- Job: lower floor of a six-rotor spraying drone's body. It joins six arms and four legs and carries the electronics.
- Datum: body centre; arms at 0°, 60° and so on from +x.
- Each arm root: six M4 bolts from above, at 118, 140 and 162 mm out and 26 mm to each side. Nobody can hold a nut below.
- Legs: four M4 screws each, on an 18 mm square centred at x ±114.3, y ±72.
- Lower cover: eight M4 posts at (0, ±150), (±140, ±40), (58.4, −23.6) and (−58.4, 23.6).
- Circuit board: four M3 standoffs at (±38, ±22). Hose manifold: two M3 at (±12, −12).
- Grommets: 12 mm holes at (84, 12), repeated for the first four arms; 25 mm at (0, 39) and (0, −80). All suit a 3 mm panel.
- Aerial: 6.5 mm hole, 198 mm out at 30°, reached through a 16 mm notch in the cover.
- Room: inside the cover, 189 mm to the arm sides and 183 mm between.
- Loads: 150 N up at 820 mm on each arm; 290 N a leg in landing, with bending.
- Wet with pesticide. 300 a year.

Everything here is a flat pattern of holes, so the plate is laser cut from 6061-T6 in one pass, outline and 73 holes together, then anodised against the spray.

It is 3 mm thick: the grommets ask for that, and the legs bend the plate in a hard landing.

The outline has twelve sides, 186 mm out at the arms and 180 mm between them, which leaves about 3 mm to the cover all round. A tongue 14 mm wide carries the aerial out through its notch, with 3.75 mm of metal round the hole.

Since no spanner reaches the arm bolts from below, their 36 holes are 5.4 mm, for self-clinching M4 nuts. The board's four are 4.2 mm, for clinched standoffs. Both are pressed in after anodising. Leg screws and cover posts get plain 4.5 mm clearance holes.

The part in CadQuery (millimetres):

```python
"""Bottom plate."""

import math
import cadquery as cq

ARMS = 6
ARM_Z = 520
SPRAY_ARMS = 4  # the two side arms and the two rear arms carry nozzles
M3_CLEAR = 3.4
M4_CLEAR = 4.5
ROOT_H = 23
ROOT_BOLT_X = (118, 140, 162)
ROOT_BOLT_Y = 26
BOTTOM_PLATE = (186, 180)
BOTTOM_T = 3  # suits the grommets, and the legs bend the plate
BOTTOM_Z = ARM_Z - ROOT_H - BOTTOM_T
CLINCH_M3_HOLE, CLINCH_M4_HOLE = 4.2, 5.4
HOSE_HOLE, HOSE_HOLE_AT, LEAD_HOLE = 12, (84, 12), 25
POWER_HOLE_AT, PUMP_HOLE_AT = (0, 39), (0, -80)
AERIAL_AZIMUTH, AERIAL_R, AERIAL_TAB_W, AERIAL_HOLE = 30, 198, 14, 6.5
END_POST_Y = 150
SIDE_POST_AT = (140, 40)
HATCH_POST_R = 63
HATCH_POSTS_AT = (158, 338)
LEG_Y = 72
SPLAY = 21.5
SKID_X = 303
SLEEVE_FOAM_D = 30
SKID_Z = SLEEVE_FOAM_D / 2
SOCKET_SCREW = 9


def leg_x(z):
    return SKID_X - (z - SKID_Z) * math.tan(math.radians(SPLAY))


STACK = [(x, y) for x in (-38, 38) for y in (-22, 22)]
MANIFOLD_SCREWS = [(-12, -12), (12, -12)]


def polar(r, degrees):
    return r * math.cos(math.radians(degrees)), r * math.sin(math.radians(degrees))


def round_arms(points, count=ARMS):
    return [polar(math.hypot(x, y), math.degrees(math.atan2(y, x)) + 60 * k) for k in range(count) for x, y in points]


def twelve_sided(to_arm, between):
    """Corners of the outline that has a side square to each arm and one between each two."""
    half = (between - to_arm * math.cos(math.radians(30))) / math.sin(math.radians(30))
    return round_arms([(to_arm, -half), (to_arm, half)])


HATCH_POSTS = [polar(HATCH_POST_R, a) for a in HATCH_POSTS_AT]
SHELL_POSTS = [(0, s * END_POST_Y) for s in (-1, 1)] + [(sx * SIDE_POST_AT[0], sy * SIDE_POST_AT[1]) for sx in (-1, 1) for sy in (-1, 1)] + HATCH_POSTS
ROOT_HOLES = [(x, s * ROOT_BOLT_Y) for x in ROOT_BOLT_X for s in (-1, 1)]
ROOT_BOLTS = round_arms(ROOT_HOLES)
SOCKET_MIDDLES = [(sx * leg_x(BOTTOM_Z), sy * LEG_Y) for sx in (-1, 1) for sy in (-1, 1)]
SOCKET_SCREWS = [(x + a * SOCKET_SCREW, y + b * SOCKET_SCREW) for x, y in SOCKET_MIDDLES for a in (-1, 1) for b in (-1, 1)]
HOSE_HOLES = round_arms([HOSE_HOLE_AT], SPRAY_ARMS)

aerial_tab = (
    cq.Workplane("XY")
    .center(AERIAL_R - 15, 0)
    .slot2D(30 + AERIAL_TAB_W, AERIAL_TAB_W)
    .extrude(BOTTOM_T)
    .rotate((0, 0, 0), (0, 0, 1), AERIAL_AZIMUTH)
)
plate = (
    cq.Workplane("XY")
    .polyline(twelve_sided(*BOTTOM_PLATE))
    .close()
    .extrude(BOTTOM_T)
    .edges("|Z")
    .fillet(5)
    .union(aerial_tab)
)
for size, places in ((CLINCH_M4_HOLE, ROOT_BOLTS), (M4_CLEAR, SOCKET_SCREWS + SHELL_POSTS), (CLINCH_M3_HOLE, STACK), (M3_CLEAR, MANIFOLD_SCREWS),
                     (HOSE_HOLE, HOSE_HOLES), (LEAD_HOLE, [POWER_HOLE_AT, PUMP_HOLE_AT]), (AERIAL_HOLE, [polar(AERIAL_R, AERIAL_AZIMUTH)])):
    plate = plate.cut(cq.Workplane("XY").pushPoints(places).circle(size / 2).extrude(BOTTOM_T))

result = plate
```
